Two side rails tie the nose of a 26 kg rover to its rear and carry an equipment case above and a battery below. Datum: the rail's centre line where it meets the front cross tube's back; y runs rearward, z up.

Requirements:
- The front cross tube is 80 mm deep and 50 mm high with 4 mm corner radii, tipped 12 degrees with its front low. Its lower rear corner, drawn sharp, lies at y = 2.0, z = -9.3.
- The rear end meets a cross tube at y = 447.3; another crosses below at y = 330.
- The case sits at z = 20, with M5 screws from above at y = 112.3 and 406.3.
- The battery tray hangs at z = -20, with M5 screws from below at y = 107.3 and 167.3.
- Carry 128 N midway between axles 385 mm apart, and resist frame twist.
- All joints are permanent, and the ends shut out water.
- 40 a year.

Twist decides the section: it must be a closed tube, and stay closed at its ends. I take 40 mm square steel tube with a 1.5 mm wall. The bending load makes 128 × 385/4 = 12.3 N m, about 4.6 MPa with the screw holes counted, so a thicker wall would only add weight.

A square-cut end would meet the tipped cross tube badly, and its bottom wall would pass beneath that tube without touching its back. So the front is coped on a mill to the tube's back and underside. A tongue runs 43 mm forward beneath it, tapering until about 1.2 mm of the bottom wall is left. All four walls then meet the cross tube, and one weld all round shuts the rail. The rear end is sawn square.

The wall is too thin for M5 threads, so four 7 mm holes take rivet nuts, two above and two below. Powder coating follows welding.

CAD program (CadQuery, mm):

```python
"""Rail. It is coped to the front cross tube's back and underside, so that all four walls meet the tube and one seam all round shuts it."""

import math
import cadquery as cq

SIDES = (1, -1)
RIVET_NUT_HOLE = 7
TUBE, TUBE_WALL, TUBE_R = 40, 2, 4
RAIL_WALL, RAIL_TONGUE = 1.5, 43  # the tongue runs on under the front cross tube
NOSE_Y, NOSE_Z, NOSE_TILT = -224, 298, 12
NOSE_DEPTH = 80
NOSE_H = 50
RAIL_TOP = 295
RAIL_Z = RAIL_TOP - TUBE / 2
REAR_TUBE_Y = 330
TRAY_BOLT_Y = 30
CASE_Y = 122
CASE_BOLT_Y = 147
NOSE = cq.Location((0, NOSE_Y, NOSE_Z), (1, 0, 0), NOSE_TILT)


def on_nose(y, z):
    """The rover's y and z of a point on the tilted front cross tube."""
    return (NOSE * cq.Location((0, y, z))).toTuple()[0][1:]


def behind_nose(z):
    """The y of the front cross tube's rear face at a height."""
    y0, z0 = on_nose(NOSE_DEPTH, 0)
    return y0 + (z0 - z) * math.tan(math.radians(NOSE_TILT))


RAIL_Y = behind_nose(RAIL_Z)
RAIL_L = REAR_TUBE_Y - TUBE / 2 - RAIL_Y
COPE_AT = cq.Vector(0, *on_nose(NOSE_DEPTH, -NOSE_H)) - cq.Vector(0, RAIL_Y, RAIL_Z)  # the front cross tube's rear bottom corner, in a rail's y and z
THROUGH_WALL = TUBE_WALL + 3
CASE_HOLES = [(0, CASE_Y + end * CASE_BOLT_Y - RAIL_Y) for end in SIDES]
TRAY_HOLES = [(0, end * TRAY_BOLT_Y - RAIL_Y) for end in SIDES]


def square_bar(size, radius):
    return (
        cq.Workplane("ZX", origin=(0, -RAIL_TONGUE, 0))
        .rect(size, size)
        .extrude(RAIL_L + RAIL_TONGUE)
        .edges("|Y")
        .fillet(radius)
    )


rail = square_bar(TUBE, TUBE_R).cut(square_bar(TUBE - 2 * RAIL_WALL, TUBE_R - RAIL_WALL))

case_holes = (
    cq.Workplane("XY", origin=(0, 0, TUBE / 2))
    .pushPoints(CASE_HOLES)
    .circle(RIVET_NUT_HOLE / 2)
    .extrude(-THROUGH_WALL)
)
tray_holes = (
    cq.Workplane("XY", origin=(0, 0, -TUBE / 2))
    .pushPoints(TRAY_HOLES)
    .circle(RIVET_NUT_HOLE / 2)
    .extrude(THROUGH_WALL)
)

cope = (
    cq.Workplane("XY")
    .box(2 * TUBE, NOSE_DEPTH, NOSE_H)
    .edges("|X")
    .fillet(TUBE_R)
    .translate((0, -NOSE_DEPTH / 2, NOSE_H / 2))
    .rotate((0, 0, 0), (1, 0, 0), NOSE_TILT)
    .translate(COPE_AT)
)

result = rail.cut(case_holes).cut(tray_holes).cut(cope)
```
